An antenna mast stands on a drone's body, on a level plastic stub of 30 mm diameter. The mast's foot is a half saddle over the top of the stub. Please design the lower half, which holds it there.

Datum is the stub's axis, with the mast at x = 0. The foot's two ears are 8 mm across, 19.5 mm to either side of the axis, and their flat undersides lie 0.4 mm above it. Each has a 2.3 mm pilot hole, 7.6 mm deep, for a tapping screw driven from below. The stub is cylindrical from x = -13 to its end at +10. It is thin nylon, so it must be gripped evenly, and its diameter varies a little with damp.

Mast and antenna weigh about 0.1 kg, centred no more than 104 mm up. A hard landing at 3 g, taken sideways, gives 0.3 N m. Outdoors, -20 to 60 °C; 400 a year.

The load is small. Across the stub, 0.3 N m tries to turn the clamp on it, and only friction holds: 20 N at 15 mm radius. With a friction coefficient of 0.2 that takes 100 N of pressure, 50 N on each half saddle, and so 25 N in each screw. Along the stub, the mast tips over the saddle's end, 10 mm from the screws, which takes 15 N in each. What matters is an even grip on a thin stub. I print the clamp in PA12 powder, which needs no tool for 400 a year and is tough enough for screws to pull on.

The saddle is 20 mm long, 10 to each side of the mast and so out to the stub's end, with a 30 mm bore and a wall of 2.8 mm. It stops 0.4 mm below the axis. That leaves 0.8 mm to the mast's foot, so the screws close on the stub and not on each other's faces, even when its size varies.

Two 8 mm posts take the screws, 19.5 mm to either side. Each has a 6 mm well from below that ends 6 mm under the axis, so a 2.9 x 13 screw reaches 7 mm above the axis, within the pilot hole. A flat foot, 24 by 48 mm and 2 thick, joins the posts underneath.

The part in CadQuery (millimetres):

```python
"""Mast clamp."""

import cadquery as cq

CLEAR = {2.2: 2.4, 2.5: 2.9, 3: 3.4, 4: 4.5}  # clearance holes, ISO 273
STUB_D = 30
SADDLE_D = 36
SADDLE_W = 18
SADDLE_GAP = 0.4
EAR_D = 8
EAR_Y = 19.5
FOOT_W = 24
FOOT_Z = (-18, -16)

saddle = cq.Workplane("YZ").circle(SADDLE_D / 2 - 0.2).extrude(SADDLE_W / 2 + 1, both=True)
foot = (
    cq.Workplane("XY", origin=(0, 0, FOOT_Z[0]))
    .rect(FOOT_W, 2 * EAR_Y + EAR_D + 1)
    .extrude(FOOT_Z[1] - FOOT_Z[0])
    .edges("|Z")
    .fillet(4)
)
ears = cq.Workplane("XY", origin=(0, 0, FOOT_Z[0])).pushPoints([(0, -EAR_Y), (0, EAR_Y)])
above = (
    cq.Workplane("XY", origin=(0, 0, -SADDLE_GAP))
    .rect(2 * SADDLE_D, 2 * SADDLE_D)
    .extrude(SADDLE_D)
)
stub = cq.Workplane("YZ").circle(STUB_D / 2).extrude(SADDLE_W, both=True)

clamp = (
    saddle.union(foot)
    .union(ears.circle(EAR_D / 2).extrude(-FOOT_Z[0]))
    .cut(ears.circle(3).extrude(-FOOT_Z[0] - 6))
    .cut(ears.circle(CLEAR[3] / 2).extrude(-FOOT_Z[0]))
    .cut(above)
    .cut(stub)
)

result = clamp
```
